- Takes the motor's drive in a micro servo and passes it on, slower, to the next wheel.
- Turns freely on a fixed 1.2 mm steel pin. Datum: the pad it rests on, z = 0.
- The pad is 3.2 mm across. Round it the deck has a groove for gate scars, 3.9 to 6.5 mm across, down to z = -0.4.
- Nylon driver, 5.65 mm to one side: 9 teeth, module 0.2, 20 degrees, shift +0.76, tips 2.44 mm, z = -0.2 to 1.6. Reduction 5.22:1.
- Driven acetal wheel, 5.8 mm to the other side: 37 teeth, module 0.25, 20 degrees, tips 9.64 mm, z = 1.0 to 1.9. Reduction 4.11:1.
- Another gear on the same pin rests on this one at z = 2.2.
- Round room of 10.15 mm. The driven wheel's shaft and its boss reach to 5.05 mm from the pin's axis.
- 0.005 N m at stall; up to 5,000 rpm.
- Greased; 0 to 55 degrees C in damp room air.
- Yearly need: 1,000,000.

Two reductions on one pin call for a compound gear: a 47-tooth wheel below and a 9-tooth pinion above. Moulding both in one insert keeps them true to the bore and to each other.

The wheel is 0.7 mm thick and 9.7 mm over the tips, leaving 0.22 mm to the wall and 0.2 mm to the driven wheel's shaft. The pinion runs up to 2.2 mm, where its end face carries the next gear. The driven wheel stops 0.3 mm short of that.

At stall the pinion pushes with 0.005 / 0.00113 = 4.4 N. I estimate 35 MPa at its roots, still to be tested. Damp nylon yields at about 45 at room temperature but only about 35 at 55 degrees C, so in nylon a hot stall would leave no margin. The gear is therefore moulded in acetal, which still yields at about 50 there, 1.4 times the estimate. Acetal also runs well against the nylon driver, since unlike plastics wear each other less; in the slower mesh with the acetal wheel it relies on the grease.

The bore is 1.24 mm, giving 0.04 mm of play on the pin, and leaves a 0.29 mm rim under the pinion's roots. All roots are fully rounded to ease the notch.

The part in CadQuery (millimetres):

```python
"""First gear, moulded in acetal."""

from math import acos, cos, degrees, pi, radians, sin, tan
import cadquery as cq


class Stage:
    def __init__(self, pinion, wheel, module, angle, centres, shift, pinion_tip_d, wheel_tip_d, backlash):
        self.pinion, self.wheel, self.module, self.angle = pinion, wheel, module, angle
        self.centres, self.shift, self.backlash = centres, shift, backlash
        self.pinion_tip_d, self.wheel_tip_d = pinion_tip_d, wheel_tip_d


DECK_Z = 16.0
MOTOR_CENTRES, GEAR_CENTRES, TIP_CLEARANCE = 5.65, 5.8, 0.07
STAGES = [  # tooth counts and forms
    Stage(9, 47, 0.2, 20, MOTOR_CENTRES, 0.76, 2.44, 9.7, 0.04),
    Stage(9, 37, 0.25, 20, GEAR_CENTRES, 0.44, 2.97, 9.64, 0.04),
    Stage(7, 25, 0.355, 20, GEAR_CENTRES, 0.7, 3.56, 9.46, 0.02),
    Stage(7, 22, 0.39, 25, GEAR_CENTRES, 0.44, 3.76, 9.4, 0.015),
]
PAD_H = 0.1
WHEEL_GAP = 0.3
WHEEL_W = [0.7, 0.9, 1.9, 3.9]  # shared out by load
WHEEL_Z = [DECK_Z + PAD_H + sum(WHEEL_W[:k]) + k * WHEEL_GAP for k in range(4)]
GEAR_H = [WHEEL_Z[2] - WHEEL_Z[0], WHEEL_Z[3] - WHEEL_Z[1], WHEEL_Z[3] + WHEEL_W[3] - WHEEL_Z[2]]
PIN_BORE = 1.24
LEAD_IN = 0.1


def polar(radius, angle):
    return radius * cos(radians(angle)), radius * sin(radians(angle))


def involute(angle):
    return tan(angle) - angle


def involute_teeth(stage, count, shift, thinning, tip_d, mate_tip_d, first_tooth):
    """The outline of a spur gear with fully rounded roots; the middle of one tooth is at the angle first_tooth."""
    alpha, pitch_r, pitch = radians(stage.angle), stage.module * count / 2, 360 / count
    base_r, tip_r, root_r = pitch_r * cos(alpha), tip_d / 2, stage.centres - mate_tip_d / 2 - TIP_CLEARANCE
    thickness = stage.module * (pi / 2 + 2 * shift * tan(alpha)) - thinning

    def roll(r):
        return acos(min(base_r / r, 1))

    def half_angle(r):
        return degrees(thickness / (2 * pitch_r) + involute(alpha) - involute(roll(r)))

    def fillet_bottom(r):
        """How deep the arc reaches that touches both flanks of a gap at the radius r."""
        gap = radians(pitch / 2 - half_angle(r))
        return r * (cos(roll(r)) - sin(gap)) / cos(gap + roll(r))

    foot_r = min((root_r + (tip_r - root_r) * k / 500 for k in range(250)), key=lambda r: abs(fillet_bottom(r) - root_r))
    start_r = max(foot_r, base_r)
    radii = [start_r + (tip_r - start_r) * (k / 4) ** 1.5 for k in range(5)]
    foot, tip = half_angle(foot_r), half_angle(tip_r)
    outline = cq.Workplane("XY").moveTo(*polar(foot_r, first_tooth - foot))
    for middle in (first_tooth + k * pitch for k in range(count)):
        if foot_r < base_r:
            outline = outline.lineTo(*polar(base_r, middle - foot))
        outline = (
            outline.spline([polar(r, middle - half_angle(r)) for r in radii[1:]], includeCurrent=True)
            .threePointArc(polar(tip_r, middle), polar(tip_r, middle + tip))
            .spline([polar(r, middle + half_angle(r)) for r in radii[-2::-1]], includeCurrent=True)
        )
        if foot_r < base_r:
            outline = outline.lineTo(*polar(foot_r, middle + foot))
        outline = outline.threePointArc(polar(root_r, middle + pitch / 2), polar(foot_r, middle + pitch - foot))
    return outline.close()


def pinion_teeth(number, toward):
    """A stage's pinion, with a tooth toward its wheel."""
    stage = STAGES[number]
    return involute_teeth(stage, stage.pinion, stage.shift, 0, stage.pinion_tip_d, stage.wheel_tip_d, toward)


def wheel_teeth(number, toward):
    """A stage's wheel, with a gap toward its pinion; its shift makes up what the centres ask."""
    stage = STAGES[number]
    alpha, teeth = radians(stage.angle), stage.pinion + stage.wheel
    running_angle = acos(stage.module * teeth * cos(alpha) / (2 * stage.centres))
    shift = (involute(running_angle) - involute(alpha)) * teeth / (2 * tan(alpha)) - stage.shift
    return involute_teeth(stage, stage.wheel, shift, stage.backlash, stage.wheel_tip_d, stage.pinion_tip_d, toward + 180 / stage.wheel)


stage = 0
wheel_toward = 180
pinion_toward = 0
bore = PIN_BORE

wheel = wheel_teeth(stage, wheel_toward).extrude(WHEEL_W[stage])
pinion = (
    pinion_teeth(stage + 1, pinion_toward)
    .extrude(GEAR_H[stage] - WHEEL_W[stage])
    .translate((0, 0, WHEEL_W[stage]))
)
gear = (
    wheel.union(pinion)
    .faces("<Z")
    .workplane(origin=(0, 0, 0))
    .cskHole(bore, bore + 2 * LEAD_IN, 60)
)

result = gear
```
